Could you draw the knob for our kettle's lid? It stands on a flat, 18 mm across, in the middle of the lid. A stainless ST4.2 tapping screw comes up through the flat from below and reaches 14.5 mm above it; the knob has to hold on that screw alone.

Wet or soapy fingers pull the lid off with up to 25 N, straight after boiling, so it should stay cool enough to touch and give a good hold. The kettle's grip passes 57 mm above the flat. The lid must be able to rise 25 mm before it slides out sideways. Steam drifts past all the time. The grip is beech, and the two should match. Plan for 100,000 a year.

Beech matches the grip, conducts little heat and takes a tapping screw directly, so no metal insert is needed. The knob is turned from dowel and sealed against steam.

Height is limited to 57 - 25 = 32 mm. I use 21.5 mm, which leaves about 11 mm under the grip with the lid raised. The knob is 29 mm across at its widest, 14.5 mm up, and narrows to a 20 mm foot. Fingers hook under that overhang, so the pull doesn't rely on friction with wet hands. The top is a shallow crown with a rounded shoulder.

The pilot hole is 3 mm, about 0.7 of the screw's diameter, so the thread bites without splitting the wood. It is 16.5 mm deep: the screw's tip stops 2 mm short of the end, and 5 mm of wood stays above.

The model, in CadQuery:

```python
"""Knob."""

from math import atan, cos, pi, sin, sqrt
import cadquery as cq

KNOB_D, KNOB_H, KNOB_FOOT_D, KNOB_WIDEST, KNOB_EDGE, KNOB_FOOT_EDGE = 29, 21.5, 20, 14.5, 5.5, 1.5
PILOT_D = 3
PILOT_L = 16.5


def knob_section():
    waist = (KNOB_D / 2, KNOB_WIDEST)
    slope = 2 * atan((KNOB_H - KNOB_WIDEST - KNOB_EDGE) / (KNOB_D / 2 - KNOB_EDGE))
    shoulder_end = (
        KNOB_D / 2 - KNOB_EDGE + KNOB_EDGE * cos(pi / 2 - slope),
        KNOB_WIDEST + KNOB_EDGE * sin(pi / 2 - slope),
    )

    # The side arc is upright at the waist and heads for the rim of the foot
    inset = (KNOB_D - KNOB_FOOT_D) / 2
    side_r = (inset**2 + KNOB_WIDEST**2) / (2 * inset)
    side_x = KNOB_D / 2 - side_r

    # The foot rounding touches the base and the side arc
    reach = side_r - KNOB_FOOT_EDGE
    foot_x = side_x + sqrt(reach**2 - (KNOB_WIDEST - KNOB_FOOT_EDGE) ** 2)
    foot_end = (
        side_x + (foot_x - side_x) * side_r / reach,
        KNOB_WIDEST - (KNOB_WIDEST - KNOB_FOOT_EDGE) * side_r / reach,
    )

    return (
        cq.Workplane("XZ")
        .moveTo(0, 0)
        .lineTo(foot_x, 0)
        .tangentArcPoint(foot_end, relative=False)
        .tangentArcPoint(waist, relative=False)
        .tangentArcPoint(shoulder_end, relative=False)
        .tangentArcPoint((0, KNOB_H), relative=False)
        .close()
    )


pilot = cq.Workplane("XY").circle(PILOT_D / 2).extrude(PILOT_L)
knob = knob_section().revolve(360, (0, 0, 0), (0, 1, 0)).cut(pilot)

result = knob
```
